The last gear of a floor robot's wheel drive also carries the wheel. Take the gear case's wheel-side face as zero, positive into the case. Bearings of 10 mm bore (0.2 to 5.2) and 8 mm bore (-5.8 to -0.8) hold it. The wheel's hub has a hexagonal socket 6.1 mm across flats from -5.95 to -11.9, and a 2.9 mm tapping screw holds it on; the tyre's middle is at -10.1. An acetal pinion, 13 teeth, module 0.8, shift +0.3, drives it from 22 mm away, between 9 and 13.8. From 5.7 to 9 another gear comes within 7.2 mm of the axis. The case ends at 14.2. Torque is 0.2 N m, 0.8 at peak, and the tyre bears 17 N. Make 120,000 yearly.

Gear and axle in one moulding save a joint that would have to carry the full wheel torque. PA6 is tough and runs well against the acetal pinion. The wheel gets 42 teeth of module 0.8, shifted by -0.3 and 4.2 mm wide.

Behind the teeth the shaft narrows to 12 mm, which passes the neighbouring gear with 1.2 mm to spare. The two bearing seats are 10.08 and 8.08 mm, a press fit with tapered lead-ins. They step down toward the wheel, so both bearings slide on from that end.

A 6 mm hexagon drives the hub. At 0.8 N m it sees about 20 MPa of shear (800 / 41 mm3), the axle's highest, and 5 in normal running. The teeth see about 40 MPa at the peak, so that must stay brief. Cores from both ends keep the thick middle hollow; the one in the hexagon is also the screw's pilot hole.

CAD program (CadQuery, mm):

```python
"""Output gear. The last wheel with its axle; a hexagon drives the hub."""

import math
import cadquery as cq

DRAFT = 1.0
PILOT = 2.3
STAGES = [(0.5, 12, 52), (0.6, 12, 48), (0.8, 13, 42)]  # module, pinion, wheel: 56 to 1
SHIFT, BACKLASH = 0.3, 0.08


def polar(r, degrees):
    return r * math.cos(math.radians(degrees)), r * math.sin(math.radians(degrees))


def capped(line):
    """A line of (radius, z), closed to the axis at both ends."""
    return [(0, line[0][1]), *line, (0, line[-1][1])]


def teeth(module, count, shift, tooth_at, z):
    """The outline at z of a 20 degree involute gear with a tooth at the given angle."""
    pitch, pressure = module * count / 2, math.radians(20)
    base, tip, root = pitch * math.cos(pressure), pitch + module * (1 + shift), pitch - module * (1.25 - shift)
    involute = lambda a: math.tan(a) - a
    thickness = module * (math.pi / 2 + 2 * shift * math.tan(pressure)) - BACKLASH
    half = lambda r: math.degrees(thickness / (2 * pitch) + involute(pressure) - involute(math.acos(min(base / r, 1))))
    start = max(base, root)
    middle = (start + tip) / 2
    outline = cq.Workplane("XY", origin=(0, 0, z)).moveTo(*polar(start, tooth_at - half(start)))
    for k in range(count):
        at = tooth_at + k * 360 / count
        following = at + 360 / count
        outline = (
            outline
            .threePointArc(polar(middle, at - half(middle)), polar(tip, at - half(tip)))
            .lineTo(*polar(tip, at + half(tip)))
            .threePointArc(polar(middle, at + half(middle)), polar(start, at + half(start)))
        )
        if start > root:
            outline = (
                outline
                .lineTo(*polar(root, at + half(start)))
                .lineTo(*polar(root, following - half(start)))
            )
        outline = outline.lineTo(*polar(start, following - half(start)))
    return outline.close()


module, _, count = STAGES[2]
wheel = teeth(module, count, -SHIFT, 180 / count, 9.5).extrude(13.7 - 9.5)
recess = cq.Workplane("XY", origin=(0, 0, 11.7)).circle(26.6 / 2).circle(11 / 2).extrude(2)

# the YX workplanes face down
collar = cq.Workplane("YX", origin=(0, 0, 9.6)).circle(12 / 2).extrude(9.6 - 5.2, taper=DRAFT)
axle = (
    cq.Workplane("XZ")
    .polyline(capped([(3.75, -5.8), (4.04, -3.7), (4.04, -0.8), (4.7, -0.8), (5.04, 2.3), (5.04, 5.3)]))  # two bearing seats with their lead-ins
    .close()
    .revolve(360, (0, 0, 0), (0, 1, 0))
)
hexagon = (
    cq.Workplane("YX", origin=(0, 0, -5.7))
    .polygon(6, 6 / math.cos(math.radians(30)))
    .extrude(11.9 - 5.7, taper=0.55)
)

bore = cq.Workplane("YX", origin=(0, 0, 13.7)).circle(7 / 2).extrude(13.7 - 1, taper=DRAFT)
inner_bore = cq.Workplane("YX", origin=(0, 0, 1.2)).circle(4.4 / 2).extrude(1.2 + 2.5, taper=DRAFT)
pilot = cq.Workplane("XY", origin=(0, 0, -11.9)).circle((PILOT + 0.1) / 2).extrude(11.9, taper=0.55)

result = (
    wheel
    .cut(recess)
    .union(collar)
    .union(axle)
    .union(hexagon)
    .cut(bore)
    .cut(inner_bore)
    .cut(pilot)
)
```
